I need the hub for a two-blade folding propeller that is driven directly by a drone's motor. The motor's top has a flat seat 40 mm across, with a centring pin of 11.96 mm that stands 4 mm proud and four M4 threads on a 26 mm circle; cap screws go in from above. Round the seat, and flush with it, lies a thin lid 108 mm across, whose screw heads stand 1.4 mm proud on a 94 mm circle.

The blades pivot 30 mm either side of the shaft on shoulder screws, 8 mm thick and 20 long, with 11 mm of M6 thread beyond. Between the hub and each screw's head come 14 mm of parts: washers, the blade's eye, springs and a strap that ties the two screws together. The eye is 40 mm across and 6 thick, and its middle lies 4.2 mm above the hub.

At 3,900 rpm each blade pulls outward with 3.2 kN; together they lift up to 190 N. The screw's thread must not be bent by that pull. Balance matters, and so does weight. 1,600 a year.

The pull of 3.2 kN governs, not the lift. With 14 mm of parts on a 20 mm shoulder, 6 mm of shoulder is left over, so I sink it into an 8 mm counterbore in the hub. The pull then bears on the shoulder, and the M6 thread below only holds the screw down.

Each pivot has a post 26 mm across and 21 high. That takes the 17 mm of shoulder and thread, and lifts the blade's eye above the M4 heads, which reach 12 mm and would otherwise touch its edge. 

Between the posts the hub is a web 8 mm thick, widened to 38 mm round the 12 mm centring bore. If the strap took nothing, the web would bend under 3.2 kN × 21 mm = 67 N m and be stretched by the pull itself: 260 + 16 = 276 MPa beside the M4 holes, or 55% of the yield of 7075-T6. I mill it from that alloy, with posts, outline and all holes in one set-up, so that both pivots lie true to the bore and the rotor balances.

CAD program (FreeCAD, mm):

```python
"""Propeller hub."""

import math
import FreeCAD as App
import Part
from FreeCAD import Vector

M4_CLEAR = 4.5
HUB_SCREW_R = 13
PILOT_D = 12
PIVOT_R = 30
PIVOT_D = 8
PIVOT_SUNK = 6
HUB_T, HUB_H, HUB_D, POST_D = 8, 21, 38, 26


def polar(r, degrees):
    return r * math.cos(math.radians(degrees)), r * math.sin(math.radians(degrees))


def ring_of(r, count=4, start=45):
    return [polar(r, start + 360 * k / count) for k in range(count)]


PIVOTS = [(PIVOT_R, 0), (-PIVOT_R, 0)]


def hub_plate():
    r = POST_D / 2
    a, b = Vector(-PIVOT_R, -r, 0), Vector(PIVOT_R, -r, 0)
    c, d = Vector(PIVOT_R, r, 0), Vector(-PIVOT_R, r, 0)
    slot = Part.Wire([
        Part.LineSegment(a, b).toShape(),
        Part.Arc(b, Vector(PIVOT_R + r, 0, 0), c).toShape(),
        Part.LineSegment(c, d).toShape(),
        Part.Arc(d, Vector(-PIVOT_R - r, 0, 0), a).toShape(),
    ])
    plate = Part.Face(slot).extrude(Vector(0, 0, HUB_T))
    plate = plate.fuse(Part.makeCylinder(HUB_D / 2, HUB_T)).removeSplitter()
    corners = [
        e for e in plate.Edges
        if len(e.Vertexes) == 2
        and abs(e.Vertexes[0].Z - e.Vertexes[1].Z) > HUB_T / 2
        and abs(e.CenterOfMass.x) < HUB_D / 2
    ]
    return plate.makeFillet(8, corners)


def through_hole(d, x, y):
    return Part.makeCylinder(d / 2, HUB_H + 2, Vector(x, y, -1))


posts = [Part.makeCylinder(POST_D / 2, HUB_H, Vector(x, y, 0)) for x, y in PIVOTS]
body = hub_plate().fuse(posts).removeSplitter()

holes = [through_hole(6, x, y) for x, y in PIVOTS]
holes.append(through_hole(PILOT_D, 0, 0))
holes += [through_hole(M4_CLEAR, x, y) for x, y in ring_of(HUB_SCREW_R)]
body = body.cut(holes)

sinks = [
    Part.makeCylinder(PIVOT_D / 2, PIVOT_SUNK + 1, Vector(x, y, HUB_H - PIVOT_SUNK))
    for x, y in PIVOTS
]
result = body.cut(sinks)
Part.show(result)
```
